One post holds the upper end of a sloping cup track and two sensor amplifiers. Datum: the table's top, and the track's centreline with y across it.

The track has 2 mm side ears with inner faces at y = ±16. The ear at +16 is fixed by two M5 screws, 459 and 475 mm up. The other ear hangs down to 449 mm and must not touch anything. The track's floor passes above 500 mm.

From below, two M6 screws come through the table at y = −52 and −28. The amplifiers are 26 mm wide and 56 mm high, on a face looking down the track. Their centres lie at y = −70, 165 and 245 mm up, each with two M4 screws 40 mm apart.

Track and cups weigh up to 40 N. A vibrating bowl nearby limits the post to y = −120. Yearly need: one.

The track hangs over one side of the foot and the amplifiers sit beside it, so a flat plate standing across the track does both jobs. I cut it from 20 mm 6061 aluminium. All threads then go into edges or faces of one piece, without brackets.

The foot is 111 mm wide, from y = −95 to 16, which centres it on the table screws. The 40 N load is small; the width is there for steadiness and for the amplifiers.

The top, 485 mm up, is 30 mm wide. It touches the fixed ear at +16 and stops at −14, leaving 2 mm to the free one. A slot 24 mm wide and open at the top gives that ear room. It goes down to 440 mm, 9 mm below the ear's end, and its root corners have 8.5 mm radii.

The threads are M6 × 18 in the foot, M5 × 10 for the track and M4 × 10 for the amplifiers.

The part in CadQuery (millimetres):

```python
"""Cup track post."""

import cadquery as cq

PITCH = {4: 0.7, 5: 0.8, 6: 1}
TAP_DRILL = {4: 3.3, 5: 4.2, 6: 5}
STAND_SCREW_X = 12
EAR_SCREWS = (10, 26)
EAR_PLAY = 2
CUP_TRACK = dict(width=32, posts=((200, 485), (540, 210)))
TRACK_POST_T, TRACK_POST_WING, TRACK_POST_FOOT, WING_Z = 20, 95, -40, (285, 480)
AMPLIFIER_Z = (165, 245)
AMPLIFIER_SCREW_Z = 20


def both(value, about=0):
    return (about - value, about + value)


def tapped(body, face, points, m, depth):
    """Blind threads, drilled three pitches deeper."""
    return (
        body.copyWorkplane(face)
        .pushPoints(points).hole(TAP_DRILL[m], depth + 3 * PITCH[m])
        .pushPoints(points).hole(m, depth)
    )


def ear_screws(top):
    return [top - drop for drop in EAR_SCREWS]


half, top = CUP_TRACK["width"] / 2, CUP_TRACK["posts"][0][1]
outline = [(-TRACK_POST_WING, 0), (half, 0), (half, top), (EAR_PLAY - half, top), (EAR_PLAY - half, top - 45), (-half - 22, top - 45),
    (-half - 22, WING_Z[1]), (25 - TRACK_POST_WING, WING_Z[1]), (-TRACK_POST_WING, WING_Z[0])]

part = (
    cq.Workplane("YZ")
    .polyline(outline).close()
    .extrude(TRACK_POST_T / 2, both=True)
    .edges("|X")
    .edges(cq.selectors.BoxSelector((-TRACK_POST_T, -half - 23, top - 46), (TRACK_POST_T, EAR_PLAY - half + 1, top - 44)))
    .fillet(8.5)
)

foot = cq.Workplane(cq.Plane(origin=(0, 0, 0), xDir=(0, 1, 0), normal=(0, 0, -1)))
part = tapped(part, foot, [(y, 0) for y in both(STAND_SCREW_X, TRACK_POST_FOOT)], 6, 18)

ear = cq.Workplane("ZX", origin=(0, half, 0))
part = tapped(part, ear, [(z, 0) for z in ear_screws(top)], 5, 10)

side = cq.Workplane("YZ", origin=(TRACK_POST_T / 2, 0, 0))
part = tapped(part, side, [(25 - TRACK_POST_WING, z) for at in AMPLIFIER_Z for z in both(AMPLIFIER_SCREW_Z, at)], 4, 10)

result = part
```
